- Short upright under a welded steel chassis. It carries one side of the plate that bolts the machine to the floor.
- Heights are from the floor. The rail above is 30 wide and its underside lies at 112. Nothing may hang below 30.
- A 30 square tube butts against the post's inner side, from 30 to 60.
- The anchor plate, 3 thick, lies on the post's outer face. Three of its 6.6 holes face the post, on its centre line, at 49, 76 and 103. It must come off again.
- Load: about 210 N sideways when the robot's brake stops its turn, plus knocks from pallets.
- Indoors, coated together with the chassis.
- 1,200 a year.

The post must be weldable and must hold screws that are undone whenever the machine moves. A 30 x 30 tube with a 3 mm wall would match the rail, but would give an M5 thread less than four turns. I use solid S235 bar, sawn to 82, which fills the height from 30 to 112.

Three blind M5 threads, 8.5 deep, face the anchor plate. An M5 x 10 screw through the 3 mm plate engages over 7. M5 in the plate's 6.6 holes leaves 0.8 of play all round, which takes up weld distortion between neighbouring posts. The bar weighs about 0.6 kg, which does no harm this low in a chassis. Sawing, drilling and tapping are all the work it needs before welding. The threads are plugged while the chassis is coated.

CAD program (build123d, mm):

```python
"""Spine post. The origin is the bar's centre, 71 above the floor; the outer face looks toward -Y."""

import math
from dataclasses import dataclass
from build123d import *

PITCH = {2: 0.4, 3: 0.5, 4: 0.7, 5: 0.8, 6: 1, 8: 1.25, 10: 1.5, 12: 1.75}
DECK_Z = 150
DECK_T = 8
TUBE = 30
CLEARANCE = 30
RAIL_Z = DECK_Z - DECK_T - TUBE / 2
UNDER_RAIL = RAIL_Z - TUBE / 2
ANCHOR_PITCH = 27
Y = Vector(0, 1, 0)


@dataclass
class Bore:
    """A drilled hole. With thread (its length), d is the thread's size."""
    at: Vector
    along: Vector
    d: float
    depth: float
    thread: float = 0
    sink: float = 0
    ream: bool = False
    fine: float = 0

    pitch = property(lambda b: b.fine or PITCH[b.d])
    core = property(lambda b: b.d - b.pitch if b.thread else b.d)


def tapped(at, along, d, grip):
    """A blind thread for a screw that goes in by grip."""
    thread = math.ceil(2 * (grip + 1.5 * PITCH[d])) / 2
    return Bore(at, along, d, thread + math.ceil(4 * PITCH[d]) / 2, thread)


def drill(bores):
    tools = []
    for b in bores:
        half = [(0, 0), (b.sink / 2, 0), (b.d / 2, (b.sink - b.d) / 2)] if b.sink else [(0, 0), (b.d / 2, 0)]
        if b.thread and b.thread < b.depth:
            half += [(b.d / 2, b.thread), (b.core / 2, b.thread), (b.core / 2, b.depth), (0, b.depth + 0.3 * b.core)]
        else:
            half += [(b.d / 2, b.depth), (0, b.depth)]
        tools.append(Plane(b.at, z_dir=b.along) * Solid.revolve(Face(Wire.make_polygon([(r, 0, z) for r, z in half])), 360, Axis.Z))
    add(tools, mode=Mode.SUBTRACT)


POST_L = UNDER_RAIL - CLEARANCE
ANCHOR_THREADS = [tapped(Vector(0, -TUBE / 2, 5 + k * ANCHOR_PITCH), Y, 5, 7) for k in (-1, 0, 1)]

with BuildPart() as post:
    Box(TUBE, TUBE, POST_L)
    drill(ANCHOR_THREADS)

result = post.part
```
